Output flange of a robot's wrist, to which customers bolt their grippers and grinders.

Levels are in mm from the output face of the last gear:

- Gear: rotating ring 52 across, eight M3 threads on a 46 circle; full of grease. An O-ring in its face, 36 x 1.5, seals against the part.
- Housing: bore of 55 round the part up to 13.5, then one of 41 to the housing's end at 15.5. A lip seal for a 40 shaft sits in the wider bore from 7.5 to 13.5. The housing goes on from the front, after the part is screwed to the gear.
- Tool face at 18, to ISO 9409-1-31.5-4-M5: pilot 40 h8, bore 20 H7, M5 threads on a 31.5 circle, one 5 H7 pin hole.
- A mark must show the zero position.

Peak loads are 18 N m about the axis and 43 N m across it. Tools are changed often, in grinding dust and coolant. Volume: 300 a year.

Frequent tool changes wear threads, and a lip seal runs on the outside. Both call for steel, so the flange is turned from C45 and chemically nickel plated, 0.01 mm thick. The fits are plated too, since bare steel would rust in the coolant and wear under the seal. Before plating, the 40 mm diameter is therefore turned 0.02 mm smaller, and the bores and the pin hole are cut 0.02 mm larger.

One 40 mm diameter serves as tool pilot and as seal track. It is turned together with the 20 mm bore, so the two are concentric. Only 2.5 mm of the pilot stands out of the housing, so tools should centre in the bore, which is 6 mm deep.

At the back the part widens to 54.4 mm. A 2.5 mm skirt fits over the gear's 52 mm ring, and eight M3 screws pass through a 4 mm flange. At peak torque each carries 18 / 0.023 / 8 = 98 N. The 43 N m across the axis pull harder, with 4 x 43 / (8 x 0.046) = 467 N on the worst placed screw. An M3 screw of class 8.8 clamps with about 2 kN, so the joint holds.

The tool circle has eight places: seven M5 threads and the pin hole, so a tool can be bolted on in several positions. All these holes are blind, which keeps the grease in. A fine notch in the face marks zero.

CAD program (build123d, mm):

```python
"""Tool flange. z = 0 is the wrist's centre: the gear's output face lies at z = 72, and the tool face at z = 90. The housing is called nose here."""

import math
from collections import namedtuple
from build123d import *
from build123d.topology.shape_core import SkipClean

FLANGE_X = 90
CENTRE = (0, 0)
LEAD_IN = 0.5
PITCH = {3: 0.5, 4: 0.7, 5: 0.8, 6: 1, 8: 1.25, 10: 1.5, 12: 1, 16: 2}
CLEARANCE = {3: 3.4, 4: 4.5, 5: 5.5, 6: 6.6, 10: 11}
DRILL_POINT = 140
NOTCH = 1.5
WAYS = {"+X": Vector(1, 0, 0), "-X": Vector(-1, 0, 0), "+Y": Vector(0, 1, 0), "-Y": Vector(0, -1, 0), "+Z": Vector(0, 0, 1), "-Z": Vector(0, 0, -1)}


def sign(side):
    return 1 if side[0] == "+" else -1


def spot(side, level, at):
    """The point at that level along the side's axis; at gives the other two coordinates in the order x, y, z."""
    u, v = at
    return Vector(*{"X": (level, u, v), "Y": (u, level, v), "Z": (u, v, level)}[side[1]])


def seat(side, level, at=CENTRE):
    """A plane there that looks toward the side."""
    return Plane(spot(side, level, at), x_dir=(0, 1, 0) if side[1] == "X" else (1, 0, 0), z_dir=WAYS[side])


def polar(radius, angle, about=CENTRE):
    return (about[0] + radius * math.cos(math.radians(angle)), about[1] + radius * math.sin(math.radians(angle)))


def ring(diameter, count, about=CENTRE, start=None):
    """A bolt circle; it straddles the axes unless start is given."""
    return [polar(diameter / 2, (180 / count if start is None else start) + 360 * k / count, about) for k in range(count)]


def rod(side, start, end, d, at=CENTRE, d_end=None):
    """A cylinder or cone along the side's axis, d across at start."""
    plane, length = seat(("+" if end > start else "-") + side[1], start, at), abs(end - start)
    return Solid.make_cylinder(d / 2, length, plane) if d_end in (None, d) else Solid.make_cone(d / 2, d_end / 2, length, plane)


def polygon(side, level, points, radius=0):
    wire = Wire.make_polygon([spot(side, level, p) for p in points])
    return Face(wire).fillet_2d(radius, wire.vertices()).outer_wire() if radius else wire


def frame(side, level, box, radius=0, grow=0):
    """The rounded rectangle u0, u1, v0, v1."""
    u0, u1, v0, v1 = box
    return polygon(side, level, [(u0 - grow, v0 - grow), (u1 + grow, v0 - grow), (u1 + grow, v1 + grow), (u0 - grow, v1 + grow)], radius and radius + grow)


def prism(wire, side, length):
    return Solid.extrude(Face(wire), WAYS["+" + side[1]] * length)


def slab(side, start, end, box, radius=0, taper=0):
    """A rounded block from start to end, smaller by taper a side at the end."""
    if taper and radius:
        return Solid.make_loft([frame(side, start, box, radius), frame(side, end, box, radius, -taper)], ruled=True)
    if taper:
        u0, u1, v0, v1 = box
        low, high = ([spot(side, level, p) for p in ((u0 + t, v0 + t), (u1 - t, v0 + t), (u1 - t, v1 - t), (u0 + t, v1 - t))] for level, t in ((start, 0), (end, taper)))
        return Solid(Shell([Face(Wire.make_polygon(points)) for points in (low, high, *((low[k - 1], low[k], high[k], high[k - 1]) for k in range(4)))]))
    return prism(frame(side, start, box, radius), side, end - start)


def spun(profile, side="+Z", at=CENTRE, radius=0):
    """The profile (radius, level) turned about the side's axis; radius rounds its corners."""
    wire = Wire.make_polygon([spot(side, level, (at[0] + r, at[1])) for r, level in profile])
    face = Face(wire)
    if radius:
        face = face.fillet_2d(radius, [v for v in face.vertices() if any(r > 0 and (Vector(v) - spot(side, level, (at[0] + r, at[1]))).length < 1e-6 for r, level in profile)])
    return Solid.revolve(face, 360, Axis(spot(side, 0, at), WAYS["+" + side[1]]))


def whole(shape):
    """The one solid that a boolean leaves, without its crumbs."""
    solids = [s for part in (shape if isinstance(shape, list) else [shape]) for s in part.solids()]
    return max(solids, key=lambda s: s.volume) if len(solids) > 1 else solids[0]


def joined(first, *others):
    with SkipClean():
        return whole(first.fuse(*others))


Cut = namedtuple("Cut", "kind side top floor where size note", defaults=(None,))


def bore(side, top, floor, d, at=CENTRE, mouth=None):
    """A round recess; with a mouth it is a fit, H7, and has a lead-in at that level."""
    return Cut("bore", side, top, floor, at, d, mouth)


def groove_ends(cut):
    radius, start, end, about = cut.where
    return [polar(radius, angle, about) for angle in (start, end)]


def groove_outline(cut):
    (radius, start, end, about), half = cut.where, cut.size / 2
    wall = lambda r, a, b: [polar(r, angle, about) for angle in (a, (a + b) / 2, b)]
    tip = lambda a, turn: [polar(half, a + turn + k, polar(radius, a, about)) for k in (0, 90, 180)]
    return Wire([Edge.make_three_point_arc(*(spot(cut.side, cut.floor, p) for p in arc))
        for arc in (wall(radius + half, start, end), tip(end, 0), wall(radius - half, end, start), tip(start, 180))])


def notch(side, top, floor, start, end):
    """A straight witness mark."""
    return Cut("notch", side, top, floor, (start, end), NOTCH)


def holes(side, top, floor, d, points):
    return Cut("drill", side, top, floor, points, d)


def counterbores(side, top, floor, d, points):
    return Cut("counterbore", side, top, floor, points, d)


def tapped(side, top, floor, m, points):
    return Cut("tap", side, top, floor, points, m)


def reamed(side, top, floor, d, points):
    return Cut("ream", side, top, floor, points, d)


def drill_size(cut):
    """Diameter of the drill that opens a hole, and how far it goes past the hole's floor."""
    return {"tap": lambda: (cut.size - PITCH[cut.size], 2.5 * PITCH[cut.size]), "ream": lambda: (cut.size - 0.2, 1)}.get(cut.kind, lambda: (cut.size, 0))()


def drill_point(d):
    return d / 2 / math.tan(math.radians(DRILL_POINT / 2))


def removed(cut):
    """The solids that a cut takes away."""
    kind, side, top, floor, where, size, mouth = cut
    up = sign(side)
    if kind == "pocket":
        return [slab(side, top, floor, where, size)]
    if kind == "recess":
        return [Solid.extrude(where, WAYS["+" + side[1]] * (top - floor))]
    if kind == "groove":
        return [joined(prism(groove_outline(cut), side, top - floor), *(rod(side, top, floor, cut.note, p) for p in groove_ends(cut)))]
    if kind == "notch":
        a, b = (spot(side, floor, p) for p in where)
        along, across = (b - a).normalized() * size / 2, (b - a).normalized().cross(WAYS[side]) * size / 2
        ends = [Edge.make_three_point_arc(p + across, p + along * s, p - across) for p, s in ((a, -1), (b, 1))]
        return [prism(Wire([*ends, *(Edge.make_line(a + across * s, b + across * s) for s in (1, -1))]), side, top - floor)]
    if kind in ("bore", "back bore", "line bore", "lead-in"):
        r = size / 2
        wall = [(r, top)] if mouth is None else [(r, mouth - up * LEAD_IN), (r + LEAD_IN + 0.2, mouth + up * 0.2), (r + LEAD_IN + 0.2, top)]
        return [spun([(0, floor), (r, floor), *wall, (0, top)], side, where)]
    if kind in ("rim", "ring groove"):
        return [spun([(mouth / 2, floor), (size / 2, floor), (size / 2, top), (mouth / 2, top)], side, where)]
    if kind == "counterbore":
        return [rod(side, top, floor, size, p) for p in where]
    d, past = drill_size(cut)
    end = floor - up * past
    step = [(d / 2, floor), (size / 2, floor)] if past else []
    return [spun([(0, end - up * drill_point(d)), (d / 2, end), *step, (size / 2, top + up * 0.3), (0, top + up * 0.3)], side, p) for p in where]


def machine(cuts):
    """Takes the cuts off the part that is being built."""
    with SkipClean():
        for cut in cuts:
            add(removed(cut), mode=Mode.SUBTRACT, clean=False)


Motor = namedtuple("Motor", "watts torque frame length pilot circle screw shaft stub flange rotor plugs grams")
MOTOR_50 = Motor(50, 0.16, 38, 84, 30, 45, 3, 8, 20, 5, (18, 28), 68.5, 480)  # axis 6
Reducer = namedtuple("Reducer", "size ratio outer outer_circle screw count ring inner inner_circle length cup shaft bore reach seal o_ring grams")
REDUCER = {
    1: Reducer(32, 80, 142, 132, 5, 12, 22, 110, 100, 40, 81, 45, 36, (1, 77), (27.5, 6), (82, 2), (1130, 1420, 740)),
    2: Reducer(32, 100, 142, 132, 5, 12, 22, 110, 100, 40, 81, 32, 19, (8, 39), (28, 6), (86, 2), (1150, 1380, 570)),
    3: Reducer(25, 80, 110, 102, 4, 12, 14, 85, 77, 34, 63, 14, 0, (1, 60), (18.5, 5), (64, 2), (520, 760, 320)),
    4: Reducer(17, 50, 80, 74, 3, 12, 11, 60, 54, 27, 43, 25, 19, (1, 49), (17, 6), (44, 1.5), (225, 305, 135)),
    5: Reducer(17, 80, 80, 74, 3, 12, 7, 60, 54, 26.5, 43, 8, 0, (1, 37.5), (11, 5), (44, 1.5), (175, 280, 75)),
    6: Reducer(14, 50, 70, 64, 3, 8, 7, 52, 46, 24, 35, 16, 8, (1, 23), None, (36, 1.5), (130, 205, 62)),
}
COLLARS6 = (MOTOR_50.pilot, 1.8), (55, 3)  # diameter and height of the pilots on the back and the front of unit 6's outer ring
REDUCER6_X = 48
SPLINE6_X = REDUCER6_X + REDUCER[6].length
NOSE_BORE = COLLARS6[1][0]
TOOL_PILOT, TOOL_BORE, TOOL_CIRCLE = 40, 20, 31.5  # ISO 9409-1-31.5-4-M5. The face stands only 2.5 out of the nose, so tools centre in the bore, 6 deep
TOOL_OUTER = TOOL_PILOT - 0.02  # the middle of h8
ZERO6_ANGLE = 202.5
TOOL_SKIRT, TOOL_BASE = SPLINE6_X - 2.5, SPLINE6_X + 4  # the skirt centres the flange on the reducer's inner ring
TOOL_PROFILE = [(0, TOOL_SKIRT), (NOSE_BORE / 2 - 0.3, TOOL_SKIRT), (NOSE_BORE / 2 - 0.3, TOOL_BASE), (TOOL_OUTER / 2, TOOL_BASE),
    (TOOL_OUTER / 2, FLANGE_X - 0.6), (TOOL_PILOT / 2 - 0.6, FLANGE_X),
                (TOOL_BORE / 2 + 0.4, FLANGE_X), (TOOL_BORE / 2, FLANGE_X - 0.4), (TOOL_BORE / 2, FLANGE_X - 6), (0, FLANGE_X - 6)]
TOOL_HOLES = ring(TOOL_CIRCLE, 8, start=0)
TOOL_CUTS = [
    tapped("+Z", FLANGE_X, FLANGE_X - 8, 5, TOOL_HOLES[1:]),
    reamed("+Z", FLANGE_X, FLANGE_X - 6, 5, TOOL_HOLES[:1]),
    notch("+Z", FLANGE_X + 1, FLANGE_X - 0.3, *(polar(TOOL_PILOT / 2 + out, ZERO6_ANGLE) for out in (1.5, -3))),
    bore("-Z", TOOL_SKIRT - 1, SPLINE6_X, REDUCER[6].inner, mouth=TOOL_SKIRT),
    counterbores("-Z", SPLINE6_X - 1, SPLINE6_X + 1, REDUCER[6].shaft + 2, [CENTRE]),
    holes("-Z", SPLINE6_X, TOOL_BASE + 0.5, CLEARANCE[3], ring(REDUCER[6].inner_circle, 8)),
]
TOOL_CENTRE = holes("+Z", FLANGE_X - 6, FLANGE_X - 11, 10, [CENTRE])
profile = TOOL_PROFILE
cuts = [TOOL_CENTRE, *TOOL_CUTS]

with BuildPart() as part:
    with BuildSketch(Plane.XZ):
        Polygon(*profile, align=None)
    revolve(axis=Axis.Z)
    machine(cuts)

result = part.part
```
